- Hangs a lifting carriage on its chain, and triggers the fall arrest when the chain goes slack.
- Datum: the carriage plate's back face (y = 0, y toward the column), its centre line (x = 0), the boom's middle (z = 0). Positions are for the raised state.
- Two fixed pins, 19.94 mm, at z = 5 and 65; room under their heads 12.5 mm. Travel: 9 mm down.
- Chain end: 15.6 mm wide, pin 5.72 mm, at y = -13.2, z = 203.5. The carriage plate ends under it, at z = 180; what reaches over this edge must still clear it when dropped.
- Two springs, 20 mm outside, at x = ±37, y = 6.25, press down from z = 138 onto z = 20 with 2650 N in all. M8 screws through them draw the part up for fitting.
- Holds up a pawl arm's 20 mm round end at x = 15, z = -80; when dropped it must let this fall 7.3 mm.
- When dropped it presses a switch plunger whose top is at x = -68, z = -2.
- Chain pull: 10.2 kN if the drive stalls.
- 30 a year.

Everything hangs on this piece, so it is milled from solid S355 and no weld carries the load.

The chain pulls 19.5 mm off the middle of the 12 mm plate, which bends it. The weakest place is the upper pin slot. There the plate swells to 50 mm, leaving 29.9 mm beside the slot: 10,200 x 19.5 / 718 + 10,200 / 359 = 305 N/mm², below the 345 yield of S355 in stock over 16 mm thick. At the 40 mm width used lower down, the same sum gives about 460, and it would yield.

Two slots of 20.1 mm guide the plate on its pins and end its travel at 9 mm. A clevis with a 16 mm gap takes the chain. Arms 18 mm deep carry the springs and are tapped M8 for the fitting screws; the longer arm reaches over the switch and meets it after 4 mm. A 30 mm high window, open at one side, holds the pawl's arm on its floor and lets it follow the drop.

CAD program (FreeCAD, mm):

```python
"""Chain anchor. The carriage's weight, 3400 N or more, holds it up against two springs. If the chain breaks, or the drive lets go and only the
counterweight pulls (1450 N at most), the springs drive it down: it frees the pawl and presses the slack switch."""

import math
import FreeCAD as App
import Part
from FreeCAD import Vector

COLUMN_TOP = 2270
TOP_T = 15
DRIVE_Z = COLUMN_TOP + 2 * TOP_T
BOOM_Z = 1062
PLATE_BACK = -120
ARREST_T, ARREST_PLAY, ANCHOR_DROP = 12, 0.25, 9
ANCHOR_PINS = [(0, 5), (0, 65)]
PAWL_PIVOT = (142, -80)
ANCHOR_SPRINGS, ANCHOR_SPRING_Z = [(s * 37, ARREST_PLAY + ARREST_T / 2) for s in (-1, 1)], (20, 138)  # 152 long when free: together 2650 N as fitted, 1950 N with the anchor down
ANCHOR_ARM_H = 18
ANCHOR_ARM_Z = ANCHOR_SPRING_Z[0] - ANCHOR_ARM_H
ANCHOR_SWELL_W, ANCHOR_SWELL_Z = 50, (48, 92)  # round the upper slot, where the chain's offset pull bends the anchor
SLACK_PLUNGER = 10
SLACK_GAP = 4
SLACK_SWITCH = (-68, ANCHOR_ARM_Z - SLACK_GAP - SLACK_PLUNGER)  # the top of its body
WORM = {110: dict(axis=127.5)}
CHAIN_PITCH = 19.05
SPROCKET_TEETH = 34
SPROCKET_R = CHAIN_PITCH / 2 / math.sin(math.pi / SPROCKET_TEETH)
SPROCKET_Y = -30
SPROCKET_Z = DRIVE_Z + WORM[110]["axis"]
FRONT_LINKS = 61
ANCHOR_AT = (SPROCKET_Y - SPROCKET_R, SPROCKET_Z - FRONT_LINKS * CHAIN_PITCH)
CLEVIS_W, CLEVIS_GAP, CLEVIS_R = 32, 16, 11


def ends(span):
    return tuple(sorted(span)) if isinstance(span, tuple) else (-span / 2, span / 2)


def pad(wire, span):
    """Extrudes an outline in the XZ plane over a span of y."""
    low, high = ends(span)
    return Part.Face(wire).translated(Vector(0, low, 0)).extrude(Vector(0, high - low, 0))


def block(x, y, z):
    (x0, x1), (y0, y1), (z0, z1) = ends(x), ends(y), ends(z)
    return Part.makeBox(x1 - x0, y1 - y0, z1 - z0, Vector(x0, y0, z0))


def rounded(*corners):
    """An outline of corners (x, z), or (x, z, radius) where they are round."""
    points = [Vector(corner[0], 0, corner[1]) for corner in corners]
    runs = []
    for i, corner in enumerate(corners):
        p = points[i]
        if len(corner) == 2:
            runs.append((p,))
            continue
        r = corner[2]
        back = (points[i - 1] - p).normalize()
        ahead = (points[(i + 1) % len(points)] - p).normalize()
        half = back.getAngle(ahead) / 2
        reach = r / math.tan(half)
        middle = p + (back + ahead).normalize() * (r / math.sin(half) - r)
        runs.append((p + back * reach, middle, p + ahead * reach))
    edges = []
    for i, run in enumerate(runs):
        if len(run) == 3:
            edges.append(Part.Arc(*run).toShape())
        edges.append(Part.LineSegment(run[-1], runs[(i + 1) % len(runs)][0]).toShape())
    return Part.Wire(edges)


def slab(x, z, r, span):
    """A rectangle with round corners, extruded."""
    (x0, x1), (z0, z1) = ends(x), ends(z)
    return pad(rounded((x0, z0, r), (x1, z0, r), (x1, z1, r), (x0, z1, r)), span)


def slot(width, span, x, low, high):
    """An upright slot between two centres."""
    r = width / 2
    a, b = Vector(x + r, 0, low), Vector(x + r, 0, high)
    c, d = Vector(x - r, 0, high), Vector(x - r, 0, low)
    return pad(Part.Wire([
        Part.LineSegment(a, b).toShape(),
        Part.Arc(b, Vector(x, 0, high + r), c).toShape(),
        Part.LineSegment(c, d).toShape(),
        Part.Arc(d, Vector(x, 0, low - r), a).toShape(),
    ]), span)


flat, eye = (ARREST_PLAY, ARREST_PLAY + ARREST_T), (ANCHOR_AT[0] - PLATE_BACK, ANCHOR_AT[1] - BOOM_Z)
foot, seat = PAWL_PIVOT[1] - 26, ANCHOR_SPRING_Z[0]
side = lambda arm: [(25, foot), (25, -45), (20, -25, 10), (20, ANCHOR_ARM_Z, 6.5), (arm, ANCHOR_ARM_Z), (arm, seat), (20, seat, 6.5),
                    (20, 36, 10), *[(ANCHOR_SWELL_W / 2, z) for z in ANCHOR_SWELL_Z], (16, 130, 10), (16, eye[1])]

anchor = pad(rounded(*side(ANCHOR_SPRINGS[1][0] + 12), *[(-x, *rest) for x, *rest in reversed(side(10 - SLACK_SWITCH[0]))]), flat)
anchor = anchor.fuse(block(CLEVIS_W, (eye[0] - CLEVIS_R, flat[1]), (eye[1] - 13, eye[1] + CLEVIS_R))).removeSplitter()

cuts = [Part.makeCylinder(8 / 2, seat - ANCHOR_ARM_Z, Vector(x, y, ANCHOR_ARM_Z)) for x, y in ANCHOR_SPRINGS]
cuts.append(block(CLEVIS_GAP, (eye[0] - CLEVIS_R, eye[0] + CLEVIS_R), (eye[1] - 13, eye[1] + CLEVIS_R)))
cuts.append(Part.makeCylinder(5.8 / 2, CLEVIS_W, Vector(-CLEVIS_W / 2, *eye), Vector(1, 0, 0)))
cuts += [slot(20.1, flat, x, z + 0.05, z + ANCHOR_DROP - 0.05) for x, z in ANCHOR_PINS]
cuts.append(slab((2, 40), (PAWL_PIVOT[1] - 10, PAWL_PIVOT[1] + 11 + ANCHOR_DROP), 6.5, flat))
for tool in cuts:
    anchor = anchor.cut(tool)

result = anchor.removeSplitter()
Part.show(result)
```
